This is the small gear on the servo that turns a robot's head, 300 a year.

It sits on the flat top of the servo's horn, which is the datum. The horn is 20 mm in diameter and has four M3 threads on a 14 mm circle, 4.8 mm deep. The screws are M3 x 10 and go in from above.

It meets an anodised aluminium gear of 60 teeth, module 1, 20° pressure angle, whose teeth are thinned by 0.15 mm and stand from 0 to 6 mm above the horn. The axes are 50.3 mm apart, 0.3 mm more than standard, because parts may sit off centre in their screw holes. The head may have about 1° of play.

The servo stalls at 3 N m. The pair runs without lubrication service, indoors, back and forth over a part of a turn.

A standard distance of 50 mm less the large gear's 30 mm pitch radius leaves 20 mm, so the pinion has 40 teeth and is 42 mm over the tips. They are thinned by 0.15 mm too. With the wider centres and every part centred, the slack adds up to about 0.52 mm at the large gear, which is the 1° allowed. But the servo and the pinion can each sit 0.2 mm off centre and the large gear's housing 0.1 mm; all outward, the slack is 0.88 mm, or 1.7°, which is too much. So the servo must be pushed toward the large gear while its screws are tightened. That leaves at most 0.59 mm, or 1.1°, and at the closest the tips still clear the roots by 0.05 mm.

Brass C360 is chosen to run against the anodised aluminium, and it cuts cleanly. At stall a tooth takes 3 / 0.02 = 150 N, about 64 MPa over the 6 mm face.

That face matches the mating teeth, and it leaves 4 mm of each 10 mm screw in the horn's thread. The pinion is a plain disc without a hub: turned, hobbed, and drilled in a jig with four 3.4 mm holes. A 6 mm bore runs through the middle, with 2.3 mm of metal between it and the holes.

The part in FreeCAD (millimetres):

```python
"""Neck pinion."""

import math
import FreeCAD as App
import Part
from FreeCAD import Vector


def circle(diameter, count, start=0):
    return [(diameter / 2 * math.cos(a), diameter / 2 * math.sin(a)) for a in (math.radians(start + k * 360 / count) for k in range(count))]


CLEARANCE = {3: 3.4, 4: 4.5, 5: 5.5, 6: 6.6, 8: 9}
LEAD_IN = 0.5
UP = Vector(0, 0, 1)
MODULE = 1
PINION_TEETH = 40
BACKLASH = 0.15
GEAR_W = 6
HORN_SCREWS = circle(14, 4, 45)
NECK_PINION = [(MODULE * (PINION_TEETH + 2), 0, GEAR_W)], [(6, 0, GEAR_W)]


def turned(sizes):
    """The half section of a turned piece."""
    [(outside, start, end)], [(inside, _, _)] = sizes
    r, bore = outside / 2, inside / 2
    # The outer lead-ins run on past the tips of the teeth
    line = [
        (r - LEAD_IN, start),
        (r + LEAD_IN, start + 2 * LEAD_IN),
        (r + LEAD_IN, end - 2 * LEAD_IN),
        (r - LEAD_IN, end),
        (bore + LEAD_IN, end),
        (bore, end - LEAD_IN),
        (bore, start + LEAD_IN),
        (bore + LEAD_IN, start),
    ]
    return Part.Face(Part.makePolygon([Vector(x, 0, z) for x, z in line + line[:1]]))


def gear_outline(teeth):
    """Involute teeth of 20 degrees, the first on +x."""
    pitch = MODULE * teeth / 2
    base, root, tip = pitch * math.cos(math.radians(20)), pitch - 1.25 * MODULE, pitch + MODULE

    def flank(tooth, side, r):
        roll = [math.tan(a) - a for a in (math.acos(min(base / radius, 1)) for radius in (pitch, r))]
        angle = 2 * math.pi * tooth / teeth + side * ((math.pi * MODULE / 2 - BACKLASH) / (2 * pitch) + roll[0] - roll[1])
        return Vector(r * math.cos(angle), r * math.sin(angle), 0)

    edges = []
    for k in range(teeth):
        edges += [
            Part.Arc(*(flank(k, -1, r) for r in (root, pitch, tip))).toShape(),
            Part.makeLine(flank(k, -1, tip), flank(k, 1, tip)),
            Part.Arc(*(flank(k, 1, r) for r in (tip, pitch, root))).toShape(),
            Part.makeLine(flank(k, 1, root), flank(k + 1, -1, root)),
        ]
    return Part.Face(Part.Wire(edges))


# The seam of the turned blank lies in a gap between two teeth
blank = turned(NECK_PINION).revolve(Vector(0, 0, 0), UP, 360)
blank = blank.rotated(Vector(0, 0, 0), UP, 180 / PINION_TEETH)

pinion = gear_outline(PINION_TEETH).extrude(UP * GEAR_W).common(blank)
holes = [Part.makeCylinder(CLEARANCE[3] / 2, GEAR_W + 2, Vector(x, y, -1)) for x, y in HORN_SCREWS]
pinion = pinion.cut(holes)

result = pinion
Part.show(result)
```
